Datum: the upper pin's axis; x rearward, y outward, z up along the link (mm).

- Job: the cable turns this link, and the link swings a derailleur's cage outward.
- Upper pin: 3.96, fixed in a body that fills x = 2.6 to 17.0. The pin's head and clip leave x = −0.3 to 20.7.
- Lower pivot, 21.5 below: a bolt with a 5.95 shank and M4 end, its shoulder seating at x = 16.2. The cage's ears turn on it, at x = −2.1 to −0.3 and 14.2 to 16.0.
- A 12 mm spring coil surrounds the bolt between the ears. Its leg pushes outward, 7 from the pivot's centre line and 12 above it, with about 50 N.
- Motion: leans outward from 8° to 38°.
- Cable: 1.2 mm, vertical at x = 25, 17 inboard of the pin at mid swing; pinched by an M5 bolt.
- Pull: up to 300 N.
- Outdoors; 50,000 a year.

The link must straddle the body above and the spring below, and reach behind both to the cable. That is a solid shape with a channel through it, so I forge it in 6061-T6, then mill the channel and the front face in one set-up.

Two cheeks clear the body by 0.2 mm each side. A web beyond y = 7 joins them and gives the spring's leg its seat. The front face is milled to x = −0.1, so the cage's ear turns free. The rear eye has a boss to x = 21.2, which gives the M4 thread 5 mm.

The arm is cranked back to x = 25. Its M5 boss sits 15 mm from the pin and has 6.3 mm of thread. The cable's groove runs 3.7 mm inboard of that bolt, turned to hang vertically at mid swing. The 17.2 mm lever then uses 2 × 17.2 × sin 15° = 8.9 mm of cable.

CAD program (CadQuery, mm):

```python
"""Outer link."""

from math import cos, radians, sin, tan
import cadquery as cq


def polar(radius, angle, about=(0, 0)):
    return about[0] + radius * cos(radians(angle)), about[1] + radius * sin(radians(angle))


RING_R = 17
DRAFT = 3
EDGE_R = 0.9
M4, M5 = 4, 5
LINK_L, REST, SWING = 21.5, 8, 30  # the links lean out by REST on the low stop, by REST + SWING on the high one
PIN_D = 4
PIVOT_D = 6
END_PLAY = 0.2
BOSS_X = 2.6
LINK_FRONT, CHEEK_IN, EYE_IN, ARM_IN, LINK_REAR = -0.1, BOSS_X - END_PLAY, 16.2, RING_R + END_PLAY, 20.5  # x of its faces
LINK_PROFILE = [(-6, 5.3, 3), (-5.5, -LINK_L - 5.5, 5.4), (10, -LINK_L - 5.5, 6), (10.5, 5.3, 6)]  # y, z
WEB_Y = 7  # the web joins the two cheeks on the outer side
FRONT_STOCK = 1.1  # the front face is milled with the channel, as far as the web, so that the cage's ear turns free
EYE_REAR, EYE_BOSS_R = 21.2, 4.2  # a rolled thread ends short of its shoulder, so a boss lengthens the eye
CHANNEL = [(CHEEK_IN, 8, 0), (CHEEK_IN, -30, 0), (EYE_IN, -30, 0), (EYE_IN, -17.5, 0), (ARM_IN, -14, 5), (ARM_IN, 8, 0)]  # x, z
ARM_L, ARM_ANGLE, ARM_X = 15, 131, 25  # the arm's reach inward
ARM_PROFILE = [(-3, -8, 0), (ARM_L + 5.5, -5.6, 5), (ARM_L + 7.5, 0, 2), (ARM_L + 5, 5.6, 5), (-1.5, 7.5, 0)]  # along, across
CRANK = [(-4, LINK_REAR - 0.2, 0), (6.5, LINK_REAR - 0.2, 3), (10.7, ARM_X, 2), (30, ARM_X, 0), (30, ARM_X - 3, 0), (11.9, ARM_X - 3, 1),
         (7.5, ARM_IN + 0.2, 2.5), (-4, ARM_IN + 0.2, 0)]  # along, x
ANCHOR, ANCHOR_X = polar(ARM_L, ARM_ANGLE), 18.7  # tapped boss of the cable bolt, ribbed to the crank
ANCHOR_BOSS = [(4, -2.5, 1.5), (ARM_L + 4.2, -4.6, 4), (ARM_L + 4.2, 4.6, 0), (4, 2.5, 0)]  # along, across; its lower half is mirrored
GROOVE_Y, GROOVE_R, GROOVE_DEPTH = -3.7, 0.7, 0.4  # takes a 1.2 mm cable, and points straight down at mid travel
ARM = cq.Plane((ARM_X, 0, 0), (0, *polar(1, ARM_ANGLE)), (1, 0, 0))
ARM_SIDE = cq.Plane((0, 0, 0), ARM.xDir, ARM.xDir.cross(ARM.zDir))


def rounded(workplane, corners):
    """The closed outline through the corners (u, v, radius)."""
    points = [cq.Vector(u, v) for u, v, _ in corners]
    outline = workplane
    for i, (_, _, radius) in enumerate(corners):
        corner = points[i]
        back = (points[i - 1] - corner).normalized()
        ahead = (points[(i + 1) % len(points)] - corner).normalized()
        half = back.getAngle(ahead) / 2
        start = corner + back * (radius / tan(half))
        outline = outline.lineTo(start.x, start.y) if i else outline.moveTo(start.x, start.y)
        if radius:
            middle = corner + (back + ahead).normalized() * (radius / sin(half) - radius)
            end = corner + ahead * (radius / tan(half))
            outline = outline.threePointArc((middle.x, middle.y), (end.x, end.y))
    return outline.close()


def rim_of(faces):
    """The edges round a patch of faces."""
    edges = [edge for face in faces for edge in face.Edges()]
    return [edge for edge in edges if sum(edge.isSame(other) for other in edges) == 1]


def drafted(workplane, corners, depth, angle=DRAFT):
    """The outline on the workplane, carried forward by depth with the die's draft."""
    return rounded(workplane, corners).extrude(-depth, taper=angle)


def forged_link():
    """A block for the two cheeks, and the cranked cable arm with its boss and groove."""
    lower_half = cq.Workplane(ARM).center(10, -10).rect(40, 20).extrude(-20)
    beyond_crank = (
        cq.Workplane(cq.Plane(ARM.toWorldCoords((CRANK[1][0] + 0.5, 0, -5.5)), ARM.yDir, ARM.xDir - ARM.zDir))
        .rect(60, 60)
        .extrude(40)
    )
    anchor = (
        drafted(cq.Workplane(ARM).workplane(offset=-2), ANCHOR_BOSS, ARM_X - 2 - ANCHOR_X)
        .intersect(lower_half)
        .mirror(ARM.yDir.toTuple(), (0, 0, 0), union=True)
        .faces("<X").edges().fillet(EDGE_R)
        .intersect(beyond_crank)
    )

    arm = drafted(cq.Workplane(ARM).workplane(offset=1), ARM_PROFILE, 10).intersect(
        rounded(cq.Workplane(ARM_SIDE), CRANK).extrude(8, both=True)
    )
    broad = [f for f in arm.faces().vals() if abs(f.normalAt().x) > 0.5]
    arm = arm.newObject([e for e in rim_of(broad) if e.Center().dot(ARM.xDir) > 0]).fillet(EDGE_R)
    groove = (
        cq.Workplane(cq.Plane((ARM_X, *ANCHOR), (1, 0, 0), (0, *polar(1, 90 - REST - SWING / 2))))
        .moveTo(GROOVE_R - GROOVE_DEPTH, GROOVE_Y)
        .circle(GROOVE_R)
        .extrude(10, both=True)
    )
    arm = arm.union(anchor).cut(groove)

    eye_boss = cq.Solid.makeCone(
        EYE_BOSS_R, EYE_BOSS_R - 0.4, EYE_REAR - LINK_REAR, cq.Vector(LINK_REAR, 0, -LINK_L), cq.Vector(1, 0, 0)
    )
    return (
        drafted(cq.Workplane("YZ", origin=(LINK_REAR, 0, 0)), LINK_PROFILE, LINK_REAR - LINK_FRONT + FRONT_STOCK)
        .faces("|X").edges().fillet(EDGE_R)
        .union(arm)
        .union(cq.Workplane(obj=eye_boss))
    )


channel = rounded(cq.Workplane("XZ", origin=(0, WEB_Y, 0)), CHANNEL).extrude(17)
front = cq.Workplane("XY").box(2, 17, 60).translate((LINK_FRONT - 1, WEB_Y - 8.5, 0))  # the front face
bores = (
    cq.Workplane("YZ", origin=(LINK_FRONT, 0, 0))
    .circle(PIN_D / 2)
    .moveTo(0, -LINK_L).circle(M4 / 2)
    .moveTo(*ANCHOR).circle(M5 / 2)
    .extrude(30)
)
pivot = cq.Workplane("YZ").moveTo(0, -LINK_L).circle(PIVOT_D / 2).extrude(5, both=True)

result = forged_link().cut(channel).cut(front).cut(bores).cut(pivot)
```
